A hollow tow pin is pushed up by a long coil spring inside it, and this part holds the spring's lower end. Take the pin's axis and the spring's foot as datum. The foot is 14.6 mm across, and a 10 mm guide rod with an M5 thread in its end stands inside the spring. A vertical steel web, 3 mm thick, has its outer face 50 mm from the axis. The web's lower edge is 3 mm above the foot, and it has two M4 threads 12 mm above the foot, 24 mm apart. The spring presses down with up to 82 N. It goes in last, from below, together with this part. Use is indoors; 240 a year.

An angle does this job: a floor under the spring and a tab on the web's outside, from 3 mm 304 with one bend. The floor passes under the web's edge, so the seat, rod and spring can be offered up from below as one.

The spring acts 50 mm from the web. On a 44 mm wide floor that gives 82 × 50 / 66 = 62 MPa, and it sags by about 0.2 mm, so no gusset is needed.

The tab ends 7 mm above its two screws and levers against the web there. The screws share 82 × 50 / 7 = 590 N, or about 290 N each, which M4 carries easily.

A 5.5 mm hole on the axis takes the guide rod's screw. The rod then leads the free spring straight into the pin.

CAD program (CadQuery, mm):

```python
"""Spring seat. Goes on last: its guide leads the free spring straight up into the pin.

The pin's axis is z, the spring's foot is at z = 172 and the web lies toward +y.
"""

import cadquery as cq

SHEET = 3
CLEAR = {3: 3.4, 4: 4.5, 5: 5.5, 6: 6.6, 8: 9}
PIN_Z = 175
HANGER_Y = 47
SPRING_Z, SPRING_SEAT_W, SPRING_SEAT_SCREWS = PIN_Z - 3, 44, [(-12, 184), (12, 184)]

out, bottom = HANGER_Y + 2 * SHEET, SPRING_Z - SHEET
top = SPRING_SEAT_SCREWS[0][1] + 7

seat = (
    cq.Workplane("YZ")
    .moveTo(-16, bottom)
    .lineTo(HANGER_Y, bottom)
    .tangentArcPoint((out, bottom + 2 * SHEET), relative=False)
    .lineTo(out, top)
    .lineTo(out - SHEET, top)
    .lineTo(out - SHEET, bottom + 2 * SHEET)
    .tangentArcPoint((HANGER_Y, SPRING_Z), relative=False)
    .lineTo(-16, SPRING_Z)
    .close()
    .extrude(SPRING_SEAT_W / 2, both=True)
)
seat = seat.cut(
    cq.Workplane("XY", origin=(0, 0, bottom)).circle(CLEAR[5] / 2).extrude(SHEET)
)
seat = seat.cut(
    cq.Workplane("XZ", origin=(0, out, 0))
    .pushPoints(SPRING_SEAT_SCREWS)
    .circle(CLEAR[4] / 2)
    .extrude(SHEET)
)

result = seat
```
